When a hospital robot parks at its dock, a sprung contact presses up against this piece and passes 30 A at 48 V into the battery. It hangs face down, 43 mm above a wet-mopped floor, on a plastic block 44 mm long in the driving direction. The block has M4 threaded inserts 15 mm ahead of and behind its middle, and a recess in the middle where the lead's M4 ring lug is bolted on. The opposite pole lies 46 mm away, centre to centre, across the robot. The contact slides along the face as the robot drives in, and may arrive 8 mm to either side. 400 pieces are needed a year.

The piece must conduct, survive sliding and resist damp. I cut it by laser from 3 mm copper and plate it with 10 µm of nickel, which keeps the face from tarnishing.

It is 46 mm long, 1 mm past the block at each end, and 24 mm wide. That gives 12 mm either side of the middle for the 8 mm docking error, and still leaves 46 − 24 = 22 mm of air to the other pole.

Three M4 holes lie in a row, 15 mm apart. The outer two hold the pad to the block. The screw in the middle is the stud for the lead, so the current doesn't depend on the plastic's inserts. All three are countersunk, because the contact may run over them. The countersinks are 2.2 mm deep, so 3 mm is about as thin as the sheet can be. The corners are rounded to 4 mm.

The contact comes onto the pad over its end. A square end would be a step, 3 mm below the block, which can catch the contact and soon loses its nickel; a 1 mm radius would still leave 2 mm of that step. Both ends therefore have a 45° bevel, 2.8 mm high, milled and deburred ahead of plating, and the pad fits either way round. The last 0.2 mm stays upright, because a knife edge of soft copper would bend. The bevel also sets the length: on a 42 mm pad the outer countersinks would begin 21 − 15 − 4.5 = 1.5 mm from the ends, which is too near for it. At 46 mm, 23 − 15 − 4.5 − 2.8 = 0.7 mm of flat face is left between bevel and countersink.

The ramp starts 43 + 2.8 = 45.8 mm above the floor. The dock's designer is asked to stop the free contact at 45 mm: it then meets the ramp with 0.8 mm to spare for worn tyres, and the pad still presses it down by 2 mm.

CAD program (build123d, mm):

```python
"""Charge pad, drawn with its contact face up, at z = 3; on the robot that face looks down. x lies along the driving direction."""

from build123d import *

CLEAR = {2: 2.4, 3: 3.4, 4: 4.5, 5: 5.5, 6: 6.6, 8: 9}  # clearance holes
SUNK_HEAD = 2.24  # ISO 10642 head over thread diameter
PAD_SIZE = (46, 24)
PAD_T = 3
PAD_BEVEL = 2.8  # at 45 degrees; the rest of the end stays upright, so that it has no knife edge


def countersink(points, thread, z, depth, plane=Plane.XY):
    """Clearance holes for ISO 10642 screws whose heads lie flush at z."""
    with Locations(*[plane.location * Pos(x, y, z) for x, y in points]):
        CounterSinkHole(CLEAR[thread] / 2, SUNK_HEAD * thread / 2, depth, 90)


PAD_SCREWS = [(-15, 0), (15, 0)]
PAD_HOLES = [*PAD_SCREWS, (0, 0)]  # a screw in the middle is the stud for the lead

with BuildPart() as pad:
    with BuildSketch():
        RectangleRounded(*PAD_SIZE, 4)
    extrude(amount=PAD_T)
    for side in (-1, 1):  # ramps by which the dock's contact comes onto the face
        split(bisect_by=Plane(origin=(side * PAD_SIZE[0] / 2, 0, PAD_T - PAD_BEVEL), z_dir=(side, 0, 1)), keep=Keep.BOTTOM)
    countersink(PAD_HOLES, 4, PAD_T, PAD_T)

result = pad.part
```
